- Rides under a stage's carriage and works two limit switches. Each must stay pressed from its trip point to the end of travel.
- Lengths from the base's near end: carriage middle runs from 57.5 to 355.5 mm; lever noses at 87.6 (near) and 280.4 (far). Trip with the middle at 91.6 and 276.4.
- Distances from the centreline, all to the left as seen from the near end: near lever 42.4 to 46.0 mm, far lever 39.9 to 43.5, base flank 36.5.
- Depths below the carriage's underside: free levers 12.0, click 17.1, bottom 17.9.
- Neither lever may be touched by what holds the other down.
- Fixing: cross slot 9 mm wide, 2 deep, at the carriage's middle; an M3 screw, 40 mm out, reaches 5 mm below its roof. Ball blocks either side leave a 10.2 mm gap and reach 10 mm down.
- 300 a year.

The two levers overlap sideways by 1.1 mm, so one plain bar would hold both down. The cam has a short head across both tracks and a separate tail for each switch.

The pressing face lies 17.5 mm below the carriage, midway between click and bottom. From an 8 mm flat the head ramps up 5.5 mm over 12, enough to catch a free lever. At the ends of travel the near lever's nose lies 30.1 mm from the cam's middle and the far one's 75.1, so the tails reach 31 and 76 mm, each with a 3 mm lead. The near tail is 1.7 mm wide and clears the far lever by 0.8. The far tail, 3.2 mm wide, clears the near lever by 1.2, because play in the key swings its longer tip further.

A stem 8.94 mm wide passes between the ball blocks into the slot. Slim tails rubbed by levers call for steel: C45, milled lying flat, with a ramp cut from each side, then blackened.

The part in FreeCAD (millimetres):

```python
"""Cam. z = 0 is the outer face."""

import math
import FreeCAD as App
import Part
from FreeCAD import Vector

PITCH = {2: 0.4, 3: 0.5, 4: 0.7, 5: 0.8, 6: 1.0}
DRILL_POINT = 140
BASE_L = 413
BODY_W = 73
SEAT_Z = 34
SLOT_Z = 22
RAIL_X = 30
BLOCK_TOP = 13
BLOCK_HOLES = 20
CARRIAGE_Z = SEAT_Z + BLOCK_TOP
CARRIAGE_L = 105
KEY_W, KEY_DEEP, KEY_PLAY = 9, 2, 0.06  # the carriage's cross slot, which keys the cam
WING_SCREW_X = RAIL_X + BLOCK_HOLES / 2
BUMPER_L = 20
BUMPER_SUNK = 6
BUMPER_SQUEEZE = 9
BUMPER_OUT = BUMPER_L - BUMPER_SUNK
SWITCH_Y, SWITCH_DROP = (94, 274), 2.5
SWITCH_Z = SLOT_Z - SWITCH_DROP
SWITCH_T = 6.4
HINGE = (-8.6, 7.6)
LEVER_L = 15
LEVER_W = 3.6
BRACKET_T = (4.5, 2)  # near and far: each lever has a track of its own
SWITCH_X = [-BODY_W / 2 - t - SWITCH_T / 2 for t in BRACKET_T]
NOSE_AT = HINGE[0] + LEVER_L  # from a switch's middle to its pressed nose
CAM_L, CAM_FLAT, CAM_T, CAM_FOOT, CAM_RISE, CAM_R, CAM_TAP = 32, 8, 9, 6.3, 5.5, 2.2, 6.5
CAM_RELIEF = 1  # the foot clears the base's flank by 1.5
CAM_X, CAM_Z = SWITCH_X[0] - LEVER_W / 2, SWITCH_Z + 10
CAM_H, CAM_HOLE = CARRIAGE_Z + KEY_DEEP - CAM_Z, -WING_SCREW_X - CAM_X
NEAR_GAP, FAR_GAP, TAIL_LEAD = 0.8, 1.2, 3  # each tail clears the other switch's lever; the long far one swings further in the key's play
NEAR_TRACK, FAR_TRACK = SWITCH_X[1] - SWITCH_X[0] - NEAR_GAP, LEVER_W + FAR_GAP  # from the cam's outer face: where the one ends and the other begins
CLOSEST = CARRIAGE_L / 2 + BUMPER_OUT - BUMPER_SQUEEZE  # from an end of the base to the carriage's middle
NEAR_TAIL = math.ceil(SWITCH_Y[0] - NOSE_AT - CLOSEST)
FAR_TAIL = math.ceil(BASE_L - CLOSEST - SWITCH_Y[1] - NOSE_AT)  # it overhangs the carriage, above the near switch's bracket


def turned(*outline):
    """A solid of revolution about z, from its (radius, z) outline."""
    points = [Vector(r, 0, z) for r, z in outline]
    face = Part.Face(Part.makePolygon(points + points[:1]))
    return face.revolve(Vector(0, 0, 0), Vector(0, 0, 1), 360)


def drill_depth(d, thread):
    return thread + 2 * PITCH[d]


def point_length(d):
    return d / 2 / math.tan(math.radians(DRILL_POINT / 2))


def tapped(d, thread):
    """A blind tapped hole that runs down from z = 0, with its tap drill."""
    core, deep = d - PITCH[d], drill_depth(d, thread)
    return turned((0, 0), (d / 2, 0), (d / 2, -thread), (core / 2, -thread), (core / 2, -deep), (0, -deep - point_length(core)))


def cam_outline():
    """x runs toward the base's far end, y up from the face that presses the levers."""
    stem, near, far = (KEY_W - KEY_PLAY) / 2, NEAR_TAIL + TAIL_LEAD, -FAR_TAIL - TAIL_LEAD
    side, top = stem + CAM_R, CAM_FOOT + CAM_R  # where the fillets end
    mid = CAM_R * (1 - math.sqrt(0.5))
    foot = Part.makePolygon([Vector(x, y, 0) for x, y in (
        (-side, CAM_FOOT), (far, CAM_FOOT), (far, TAIL_LEAD), (-FAR_TAIL, 0),
        (NEAR_TAIL, 0), (near, TAIL_LEAD), (near, CAM_FOOT), (side, CAM_FOOT))])
    right = Part.Arc(Vector(side, CAM_FOOT, 0), Vector(stem + mid, CAM_FOOT + mid, 0), Vector(stem, top, 0)).toShape()
    key = Part.makePolygon([Vector(x, y, 0) for x, y in ((stem, top), (stem, CAM_H), (-stem, CAM_H), (-stem, top))])
    left = Part.Arc(Vector(-stem, top, 0), Vector(-stem - mid, CAM_FOOT + mid, 0), Vector(-side, CAM_FOOT, 0)).toShape()
    return Part.Face(Part.Wire(foot.Edges + [right] + key.Edges + [left]))


outline, beyond = cam_outline(), FAR_TAIL + TAIL_LEAD
cam = outline.extrude(Vector(0, 0, CAM_T))
cam = cam.cut(Part.makeBox(2 * beyond, CAM_FOOT + CAM_R, CAM_RELIEF, Vector(-beyond, 0, CAM_T - CAM_RELIEF)))
for way, track in ((1, NEAR_TRACK), (-1, FAR_TRACK)):  # beside each tail lies the other switch's ramp
    points = [Vector(way * x, y, track) for x, y in ((CAM_FLAT / 2, 0), (beyond, 0), (beyond, CAM_FOOT), (CAM_L / 2, CAM_FOOT), (CAM_L / 2, CAM_RISE))]
    ramp = Part.Face(Part.makePolygon(points + points[:1]))
    cam = cam.cut(ramp.extrude(Vector(0, 0, way * CAM_T)))
hole = tapped(3, CAM_TAP)
hole.Placement = App.Placement(Vector(0, CAM_H, CAM_HOLE), App.Rotation(Vector(1, 0, 0), -90))
cam = cam.cut(hole)

result = cam.removeSplitter()
Part.show(result)
```
